- This is the drive of a pool cleaner: a tube that the passing water sucks shut and that opens again, over and over, so that the stopped water jerks the cleaner along.
- Flow 4 m³/h at 0.3 bar; a blocked line gives 0.8 bar. It must work in cold water too.
- Datum: a seat facing the incoming water. Suction pulls the tube against it. The recess in front of it is 41 mm across at its narrowest.
- From 0 to 10 mm runs a round throat of 34 mm, to be sealed.
- At 114 mm begins a rigid pipe: 23 mm bore, 26 mm outside, with a barb of 26.5 mm at 118. A loose rigid ring, 30.2 mm bore and 4 mm wide, backs the joint from 121 mm.
- The chamber round it is at least 41 mm across and under the outlet's suction.
- All beyond the seat goes in and out through the throat, by hand.
- Sand and chlorine. 30,000 a year, plus spares.

The wall has to fold many times in chlorinated water, so I use a soft polyether TPU, 70 Shore A. It is moulded over two cores that meet in the waist, and stripped off them.

The 23 mm bore eases into a waist of 31 × 11 mm, 28 mm long. There the water runs at 4.1 m/s, against 2.7 in the bore, and its pressure drops by about 5.0 kPa, to 8.6 below that of still water. The waist's inner girth is 70 mm against the bore's 72, so it can round out and flatten almost without stretching. Its wall is 1.3 mm, against 1.6 at the ends. I expect it to start at about 2.5 m³/h, or 3 in cold water, which needs a test.

Five ribs a side keep the outlet ramp open. They rise out of the wall about 19 mm past the waist, so they stiffen the second half of the 36 mm ramp and leave the waist free. A 40 mm flange takes the suction, and two ribs 0.4 mm proud seal the throat. The cuff is 0.4 mm tight a side on the pipe, with a groove outside for the ring.

The model, in CadQuery:

```python
"""Diaphragm. z = 0 is the flange's inlet face and the water runs toward +z; the seat, the brief's datum, is at z = 4."""

import math
import cadquery as cq

FIT = 0.1  # a side, where one moulding is pushed into another
THROAT_R = 17
THROAT_L = 10
DIAPHRAGM_L, DIAPHRAGM_BORE_R, SKIN = 134, 11.5, 1.6
MOUTH_R, MOUTH_T = 20, 4
SEALS, SEAL_PITCH, SEAL_SQUEEZE, SEAL_ROOT_R = 2, 4, 0.4, 13.5
RAMP_FROM, WAIST_FROM, WAIST_TO, CUFF_FROM = 18, 50, 78, 114  # from the inlet face
WAIST_X, WAIST_Y, WAIST_T = 15.5, 5.5, 1.3
STIFFENERS, STIFFENER_PITCH, STIFFENER_T, STIFFENER_FROM = 5, 4, 1.6, 90
CUFF_R, CUFF_BEAD_R, CUFF_SEAT, CUFF_STRETCH = 14.8, 15.8, 118, 0.4
BAND_AT = 125
BAND_W = 4
INNER_R = 13
NOSE_R = 12.7
BARB_R = 13.25
BARB_L = 4


def profile(*corners):
    """Half a section (radius, height), to be revolved about z."""
    return cq.Workplane("XZ").polyline(corners).close()


def oval(z, half_x, half_y):
    return cq.Workplane("XY", origin=(0, 0, z)).ellipse(half_x, half_y).val()


def ovals(start, end, steps=6):
    """Sections that ease from one oval (z, half x, half y) to another."""
    (z0, x0, y0), (z1, x1, y1) = start, end
    eased = [(k / steps, (1 - math.cos(math.pi * k / steps)) / 2) for k in range(steps + 1)]
    return [oval(z0 + (z1 - z0) * t, x0 + (x1 - x0) * e, y0 + (y1 - y0) * e) for t, e in eased]


def waist(skin, thin):
    """Sections from the diaphragm's round inlet through its flat waist to its cuff."""
    pipe, flat = (DIAPHRAGM_BORE_R + skin,) * 2, (WAIST_X + thin, WAIST_Y + thin)
    return ovals((RAMP_FROM, *pipe), (WAIST_FROM, *flat)), [oval(WAIST_FROM, *flat), oval(WAIST_TO, *flat)], ovals((WAIST_TO, *flat), (CUFF_FROM, *pipe))


# The drive: from about 2.5 m3/h, or 3 in cold water, the flow sucks the thin waist shut, and the pump's suction in the chamber pulls it open again
outer, seals_to = DIAPHRAGM_BORE_R + SKIN, MOUTH_T + THROAT_L
seal_r, cuff_bore_r = THROAT_R + SEAL_SQUEEZE, INNER_R - CUFF_STRETCH
seals = [corner for z in (MOUTH_T + SEAL_PITCH * (k + 1) for k in range(SEALS)) for corner in ((SEAL_ROOT_R, z - 0.7), (seal_r, z - 0.35), (seal_r, z + 0.35), (SEAL_ROOT_R, z + 0.7))]

# Suction holds the flange on its seat; the sealing ribs slide in and out of the throat with 15 N.
diaphragm = (
    profile((0, 0), (MOUTH_R, 0), (MOUTH_R, MOUTH_T), (SEAL_ROOT_R, MOUTH_T), *seals, (SEAL_ROOT_R, seals_to), (outer, RAMP_FROM), (0, RAMP_FROM))
    .revolve()
    .edges("<Z")
    .fillet(1.5)
)
for sections in waist(SKIN, WAIST_T):
    diaphragm = diaphragm.union(cq.Workplane(obj=cq.Solid.makeLoft(sections)))
cuff = profile(
    (0, CUFF_FROM), (outer, CUFF_FROM), (CUFF_BEAD_R, CUFF_SEAT), (CUFF_BEAD_R, BAND_AT), (CUFF_R, BAND_AT), (CUFF_R, BAND_AT + BAND_W), (CUFF_BEAD_R, BAND_AT + BAND_W),
    (CUFF_BEAD_R, DIAPHRAGM_L - 3), (CUFF_R - 0.5, DIAPHRAGM_L), (0, DIAPHRAGM_L),
).revolve()
diaphragm = diaphragm.union(cuff)

# Ribs that keep the outlet ramp open; they start well past the waist, and leave it free
for k in range(STIFFENERS):
    x = (k - (STIFFENERS - 1) / 2) * STIFFENER_PITCH
    low, high = WAIST_Y + 1 - abs(x) / 8, math.sqrt(CUFF_R ** 2 - x ** 2)
    rib = (
        cq.Workplane("YZ", origin=(x, 0, 0))
        .polyline([(-low, STIFFENER_FROM), (low, STIFFENER_FROM), (high, CUFF_FROM - 8), (high, CUFF_SEAT + 1), (-high, CUFF_SEAT + 1), (-high, CUFF_FROM - 8)])
        .close()
        .extrude(STIFFENER_T / 2, both=True)
    )
    diaphragm = diaphragm.union(rib)

inlet_bore = (
    profile((0, 0), (DIAPHRAGM_BORE_R + 3, 0), (DIAPHRAGM_BORE_R, 3), (DIAPHRAGM_BORE_R, RAMP_FROM), (0, RAMP_FROM))
    .revolve()
    .edges(cq.selectors.NearestToPointSelector((0, 0, 3)))
    .fillet(4)
)
diaphragm = diaphragm.cut(inlet_bore)
for sections in waist(0, 0):
    diaphragm = diaphragm.cut(cq.Workplane(obj=cq.Solid.makeLoft(sections)))
cuff_bore = profile(
    (0, CUFF_FROM), (DIAPHRAGM_BORE_R, CUFF_FROM), (DIAPHRAGM_BORE_R, CUFF_SEAT), (NOSE_R - FIT, CUFF_SEAT), (BARB_R - CUFF_STRETCH, CUFF_SEAT + BARB_L), (cuff_bore_r, CUFF_SEAT + BARB_L + 1),
    (cuff_bore_r, DIAPHRAGM_L - 1.5), (BARB_R + FIT, DIAPHRAGM_L), (0, DIAPHRAGM_L),
).revolve()
diaphragm = diaphragm.cut(cuff_bore)

result = diaphragm
```
